Design the forearm rest of a wearable arm frame. It sits under a flat plate, 34 mm wide, that ends 148 mm from the elbow axis; all positions here run from that axis toward the hand. M5 screws pass through the plate at 119 and 139 mm, 10 mm to each side of the middle, and enter the rest by 6 mm. Each runs in a metal sleeve that ends 1 mm inside the plate's inner face.

A strap 25 mm wide, centred at 120 mm, is trapped between plate and rest, in a 26 mm channel of the plate. The forearm's skin is 11 mm from the plate, curved to about 42 mm radius, with 3 mm of glued foam in between.

Expect 65 N across the arm from the elbow's stop, and up to 3 N m of twist about the forearm. It will be sweated on and wiped down. Quantity: five a year.

With the skin only 11 mm from the plate, this is a low block: 8 mm of nylon at the middle once the foam has its 3 mm. The hollow's radius is 42 + 3 = 45 mm, and the sides stand 10.5 mm high. It runs from 101 to 148 mm, which gives it a seat on the plate at both sides of the strap channel.

The twist governs the screws. Over their 20 mm spacing, 3 N m makes 150 N, or 75 N on each of two. Heat-set brass inserts take it and put the screw's preload against the metal sleeve, so the nylon isn't squeezed. A blind hole for the 6 mm of screw would leave only about 1 mm of nylon under its drill point, so the 6.4 mm holes go right through and the foam covers them.

It is milled from PA6, with 2 mm corners and a chamfered top edge for the strap. It is too thin to be worth hollowing out.

CAD program (build123d, mm):

```python
"""Forearm saddle."""

import math
from build123d import *

EDGE = 0.5
LEAD = 0.3
FORE_W = 34
FORE_LEN = 148
INSERT_M5, INSERT_LEN, INSERT_HOLE = 6.4, 5.7, 8  # hole, length under the head, and depth if blind; the knurl of 7.1 melts into the wall
WELL_R, WELL_FLOOR = 3.2, 3
FORE_SCREWS = [(x, y) for x in (119, 139) for y in (-10, 10)]
SADDLE_R = 2
FORE_CUFF = dict(x0=101, x1=FORE_LEN, wide=FORE_W, high=10.5, hollow=45, floor=8, slope=0, screws=FORE_SCREWS,
                 strap=120, cut=360, tail=25, limb=[(-7, -50, 32)])


def drill_point(d):
    return d / 2 / math.tan(math.radians(59))


def turned(points):
    """Half section (radius, z) of a turned piece."""
    with BuildSketch(Plane.XZ) as half:
        with BuildLine():
            Polyline(*points, close=True)
        make_face()
    return half.sketch


def entered(d, depth):
    """A drilled hole from z = 0 down, with its point and a lead-in at its mouth."""
    with BuildPart() as hole:
        revolve(turned([(0, 0), (d / 2 + LEAD, 0), (d / 2, -LEAD), (d / 2, -depth), (0, -depth - drill_point(d))]), Axis.Z)
    return hole.part


def bar_outline(x0, x1, width, radius):
    with BuildSketch() as outline:
        with Locations(((x0 + x1) / 2, 0)):
            RectangleRounded(x1 - x0, width, radius)
    return outline.sketch


def hollow_axis(cuff):
    """X runs along the hollow's axis, from the saddle's front end."""
    return Pos(cuff["x1"], 0, -cuff["floor"]) * Rot(0, cuff["slope"], 0) * Pos(0, 0, -cuff["hollow"])


def floor_at(cuff, x):
    return cuff["floor"] + (x - cuff["x1"]) * math.tan(math.radians(cuff["slope"]))


def insert_depth(cuff):
    """Blind in a high saddle, through a low one."""
    return INSERT_HOLE if cuff["high"] > 2 * INSERT_LEN else cuff["high"]


def well_depth(cuff, well):
    return round(floor_at(cuff, well[0]) - WELL_FLOOR)


def saddle_outline(cuff):
    return bar_outline(cuff["x0"], cuff["x1"], cuff["wide"], SADDLE_R)


cuff = FORE_CUFF
wells = ()

with BuildPart() as block:
    extrude(saddle_outline(cuff), -cuff["high"])
    chamfer(block.edges().group_by(Axis.Z)[-1], EDGE)  # the strap is pulled over it
    with Locations(hollow_axis(cuff)):
        Cylinder(cuff["hollow"], 3 * (cuff["x1"] - cuff["x0"]), rotation=(0, 90, 0), mode=Mode.SUBTRACT)
    with Locations(*cuff["screws"]):
        add(entered(INSERT_M5, insert_depth(cuff)), mode=Mode.SUBTRACT)
    for well in wells:
        extrude(bar_outline(*well, WELL_R), -well_depth(cuff, well), mode=Mode.SUBTRACT)

result = block.part
```
